2,400 a year of a small lug, please. Pairs of them stand on a mower's cutting deck and take the pins by which four links lift it.

Measure from the pin's centre, which is 33 mm above the deck's 3 mm top plate. The pin is 12 mm in diameter. The link between the two lugs is a 30 mm square bar that ends 18 mm beyond the pin, and the lugs' inner faces are 32 mm apart. The link leans up to 11 degrees as the deck moves. Under the front pairs, two ribs cross below the plate, each 30 mm wide, with their middles 40 mm in front of the pin and 56 mm behind it.

Normally a link carries 250 N. Take 1.5 kN a pair, for one link catching a whole side in a jolt. The deck is wet and shakes all day.

The lug itself is hardly stressed: 750 N on a 12 mm pin in 5 mm plate is 12.5 MPa. The thin deck under it is the weak place. So the foot is 96 mm long, and its ends, 48 mm from the pin, land over both ribs on the front pairs. The load then goes into the ribs and doesn't dish the 3 mm plate between them.

From that foot the outline runs up to an 18 mm radius round the pin, which leaves 12 mm of steel round the reamed hole. It is cut flat by laser from S355 and welded on.

Welding pulls a pair out of line, and a tight pin would then wear its bush on one side. So the two holes are reamed together to 12 mm after welding. The laser cuts them at 11.5 mm, and the program draws them so: cut at 12 mm, they would leave the reamer no steel with which to line up the pair. The outline is symmetrical, and one lug serves all eight places.

CAD program (FreeCAD, mm):

```python
"""Deck lug. The origin is the middle of its foot, on the deck plate; Y points up, and the pin's centre is at (0, 33)."""

import math
import FreeCAD as App
import Part
from FreeCAD import Vector

CRANK_T = 5
PIN_D = 12
REAM_STOCK = 0.5  # on the diameter: a pair's holes are reamed together to PIN_D after welding
LINK_FOOT_Z = 236
LUG_W = 96
DECK_TOP = 203


def sin(degrees):
    return math.sin(math.radians(degrees))


def cos(degrees):
    return math.cos(math.radians(degrees))


def belt_line(circles):
    """The arcs and lines of a band drawn counter-clockwise round circles (x, y, radius); a negative radius is passed on its other side."""
    circles = [(Vector(x, y, 0), r) for x, y, r in circles]
    normals, edges = [], []
    for (p, r), (q, s) in zip(circles, circles[1:] + circles[:1]):
        normals.append(math.degrees(math.atan2((q - p).y, (q - p).x) - math.acos((r - s) / (q - p).Length)))
    for k, (p, r) in enumerate(circles):
        q, s = circles[(k + 1) % len(circles)]
        start, end = normals[k - 1], normals[k]
        sweep = (end - start) % 360 if r > 0 else -((start - end) % 360)
        a, b, c = [p + Vector(cos(t), sin(t), 0) * r for t in (start, start + sweep / 2, end)]
        edges.append(Part.Arc(a, b, c).toShape())
        edges.append(Part.LineSegment(c, q + Vector(cos(end), sin(end), 0) * s).toShape())
    return edges


def hull(circles):
    return Part.Face(Part.Wire(belt_line(circles)))


rise = LINK_FOOT_Z - DECK_TOP
lug = hull([(LUG_W / 2 - 1, 1, 1), (0, rise, 18), (1 - LUG_W / 2, 1, 1)]).extrude(Vector(0, 0, CRANK_T))
lug = lug.cut(Part.makeCylinder((PIN_D - REAM_STOCK) / 2, CRANK_T + 2, Vector(0, rise, -1)))

result = lug
Part.show(result)
```
